- Covers the place where a power cable enters a servo motor, and anchors the cable. 60,000 a year.
- Datum: centre of the flat seat; y negative is the cable's exit side. The seat is 34 × 31.4 mm, with M2.5 screws at (±13.5, ±12.7) mm.
- Cable: 7.5 mm, axis 6.9 mm above the seat. A crimped brass flange, 15 mm wide, 10.8 mm high and 2 mm thick, starts at y −8.9, with a 9.5 mm sleeve behind it.
- A rubber grommet seals the exit. Its neck has 5.85 mm radius about the cable, and its flat frame, 1.5 mm thick, lies on the seat inside the screws. Its head, 7.5 mm in radius, stands outside the seat's edge; feet 20.6 mm wide and 1.3 mm high join it to the frame.
- A plug 12.6 × 3.8 mm, centred at y 10, stands 1.5 mm above the seat; cores bend down into it.
- The cap drops on from above, over the finished cable.
- IP67. Height limit 23 mm. Pull, push and twist on the cable must stop here.

Since the cap comes down over a finished cable, everything that holds the cable must be open below. Two 1.5 mm walls hang from the roof with a slot between them for the brass flange, 2.3 mm wide at its mouth. Their arched openings are 10 mm wide, so the sleeve passes and the 15 mm flange can't. The slot's closed ends also stop it turning.

PBT-GF30 is moulded with the walls, seal seats and screw holes in one piece. Outer walls are 1.7 mm thick with about one degree of draft.

The hood is 14.9 mm high, which leaves 0.9 mm above the flange. It is drawn in round the four screws, so their heads bear on a 3.2 mm base flange and a driver reaches them straight.

Underneath, a recess 1.15 mm deep squeezes the grommet's frame by 23%. The exit arch, 5.6 mm in radius, grips the neck by 0.25 mm.

The part in FreeCAD (millimetres):

```python
"""Outlet cap."""

import FreeCAD as App
import Part
from FreeCAD import Vector
from math import cos, radians, sin, sqrt, tan

WINDOW_L = 5.2
WINDOW_Z = 81
OUTLET_Y = 71
OUTLET_W = 34
OUTLET_L = 31.4
OUTLET_R = 1.3
OUTLET_SCREWS = [(x * 13.5, y * 12.7) for x in (-1, 1) for y in (-1, 1)]
CAP_FLANGE_T, CAP_H, CAP_HALF, CAP_FRONT, CAP_WALL = 3.2, 14.9, 15.5, -15, 1.7
BAY_X, BAY_Y, ROOF_Y, ROOF_SLOPE, FACET_H, FACET_LEAN = 10.1, 9.7, 4, 19, 7.3, 19
CAP_REAR = WINDOW_Z + WINDOW_L / 2 - OUTLET_Y + CAP_WALL  # the rear bay covers the phase plug
CABLE_H = 6.9
POWER_CABLE = 7.5
ARCH_R = 7.5
ARCH_NECK_R = 5.6
GASKET_T, GASKET_SEAT = 1.5, 1.15  # squeezed by 23%
FERRULE_D = POWER_CABLE + 2
FERRULE_Y = -8.9
FERRULE_FLANGE = (15, 10.8, 2)
ANCHOR_WALL = 1.5
SMALL_HOLE = 2.9


def polar(r, angle):
    return r * cos(radians(angle)), r * sin(radians(angle))


def lean(height, angle):
    return height * tan(radians(angle))


def polygon(points, z=0, inset=0):
    """Outline through (x, y, fillet), anticlockwise with square corners, drawn in by the inset."""
    corners = []
    for i, (x, y, r) in enumerate(points):
        before, after = points[i - 1], points[(i + 1) % len(points)]
        a = Vector(x - before[0], y - before[1], 0).normalize()
        b = Vector(after[0] - x, after[1] - y, 0).normalize()
        turn = a.cross(b).z  # 1 at an outer corner, -1 at an inner one
        corner = Vector(x, y, z) + (b - a) * (turn * inset)
        if r:
            r -= turn * inset
        corners.append((r, corner - a * r, corner + (b - a) * (r * (1 - sqrt(0.5))), corner + b * r))
    edges = []
    for (r, start, middle, end), following in zip(corners, [*corners[1:], corners[0]]):
        if r:
            edges.append(Part.Arc(start, middle, end).toShape())
        edges.append(Part.LineSegment(end, following[1]).toShape())
    return Part.Wire(edges)


def rectangle(width, length, r=0, x=0, y=0):
    """The points of a rectangle about (x, y)."""
    w, h = width / 2, length / 2
    return [(x + w, y - h, r), (x + w, y + h, r), (x - w, y + h, r), (x - w, y - h, r)]


def mirrored(half):
    """The points of a right half, and their images in the left."""
    return [*half, *[(-p[0], *p[1:]) for p in reversed(half)]]


def drafted(points, height, angle, z=0):
    """An outline at this z, raised so high, with its walls leaning in by this draft."""
    end = polygon(points, z + height, lean(abs(height), angle))
    return Part.makeLoft([polygon(points, z), end], True, True)


def seal_edge(grow=0):
    """Outer edge of the power outlet's seals, which pass inside the four screws."""
    x, y, step_x, step_y = 15.3 + grow, 14.5 + grow, 11 + grow, 10.2 + grow
    return mirrored([(step_x, -y, 1), (step_x, -step_y, 1.5), (x, -step_y, 1), (x, step_y, 1), (step_x, step_y, 1.5), (step_x, y, 1)])


def arch(r, y):
    """A round-topped section about the power cable, standing on z = 0 at this y."""
    x, z = polar(r, 2)
    z += CABLE_H
    foot = x + lean(z, 2)
    sides = Part.makePolygon([Vector(-x, y, z), Vector(-foot, y, 0), Vector(foot, y, 0), Vector(x, y, z)])
    top = Part.Arc(Vector(x, y, z), Vector(0, y, CABLE_H + r), Vector(-x, y, z)).toShape()
    return Part.Face(Part.Wire([*sides.Edges, top]))


def above(origin, normal):
    """A block that covers all of the cap on the normal's side of a plane."""
    block = Part.makeBox(100, 100, 50, Vector(-50, -50, 0))
    block.Placement = App.Placement(origin, App.Rotation(Vector(0, 0, 1), normal))
    return block


def cap_hood(wall):
    """The faceted hood, scalloped round the four screws; with a wall, the room inside it."""
    x, front, rear, top, bay_x, bay_y = CAP_HALF - wall, CAP_FRONT + wall, CAP_REAR - wall, CAP_H - wall, BAY_X - wall, BAY_Y - wall
    plan = mirrored([(bay_x, front, 0.6), (bay_x, -bay_y, 2.6), (x, -bay_y, 0.6), (x, bay_y, 0.6), (bay_x, bay_y, 2.6), (bay_x, rear, 0.6)])
    hood = drafted(plan, top, 1)
    hood = hood.makeChamfer(0.3, [e for e in hood.Edges if e.CenterOfMass.z > top - 0.01])
    hood = hood.cut(above(Vector(0, ROOF_Y - wall / 4, top), Vector(0, lean(1, ROOF_SLOPE), 1)))
    for side in (1, -1):
        facet = Vector(side, lean(lean(1, FACET_LEAN), ROOF_SLOPE), lean(1, FACET_LEAN))
        hood = hood.cut(above(Vector(side * x, bay_y, FACET_H), facet))
    return hood


def anchorage():
    """Two walls that hang from the cap's roof, with a slot between them for the ferrule's flange."""
    width, thick, middle = FERRULE_FLANGE[0] + 0.4, FERRULE_FLANGE[2] + 0.35, FERRULE_Y + FERRULE_FLANGE[2] / 2
    outside = rectangle(width + 2 * ANCHOR_WALL + 0.2, thick + 2 * ANCHOR_WALL + 0.2, 0.6, y=middle)
    walls = drafted(outside, GASKET_T + CAP_WALL - CAP_H - 0.3, 0.6, CAP_H - CAP_WALL + 0.3)
    walls = walls.cut(drafted(rectangle(width, thick, 0.2, y=middle), CAP_H - CAP_WALL, 0.6))
    reach = thick + ANCHOR_WALL
    return walls.cut(arch(FERRULE_D / 2 + 0.25, middle - reach).extrude(Vector(0, 2 * reach, 0)))


def foot_notch(y, play=0.1):
    """The section of the grommet's feet, or of their notch in the cap."""
    points = [Vector(x, y, z) for x, z in mirrored([(10.3 + play, 0), (10.1 + play, 1.3)])]
    return Part.Face(Part.makePolygon([*points, points[0]]))


def prising_slots():
    return [drafted(rectangle(1.2, 21, x=x), 1, 4) for x in (-OUTLET_W / 2, OUTLET_W / 2)]


front = -OUTLET_L / 2

# Flange, and the collar behind the grommet
cap = arch(ARCH_R + 0.2, front).extrude(Vector(0, CAP_WALL, 0))
cap = cap.fuse(Part.makeBox(OUTLET_W, OUTLET_L, CAP_FLANGE_T, Vector(-OUTLET_W / 2, front, 0))).removeSplitter()
cap = cap.common(drafted(rectangle(OUTLET_W, OUTLET_L, OUTLET_R), CAP_H, 1))
cap = cap.fuse(cap_hood(0)).removeSplitter()
cap = cap.cut(cap_hood(CAP_WALL))
cap = cap.cut(arch(ARCH_NECK_R, front).extrude(Vector(0, CAP_WALL + 2, 0)))
cap = cap.fuse(anchorage()).removeSplitter()  # takes the lead's pull, push and twist
# Seat of the grommet's frame
cap = cap.cut(drafted(seal_edge(0.15), GASKET_SEAT, 2))
cap = cap.cut(foot_notch(front).extrude(Vector(0, 1.5, 0)))
for slot in prising_slots():
    cap = cap.cut(slot)
for x, y in OUTLET_SCREWS:
    cap = cap.cut(Part.makeCone(SMALL_HOLE / 2, SMALL_HOLE / 2 - 0.06, CAP_FLANGE_T, Vector(x, y, 0)))

result = cap.removeSplitter()
Part.show(result)
```
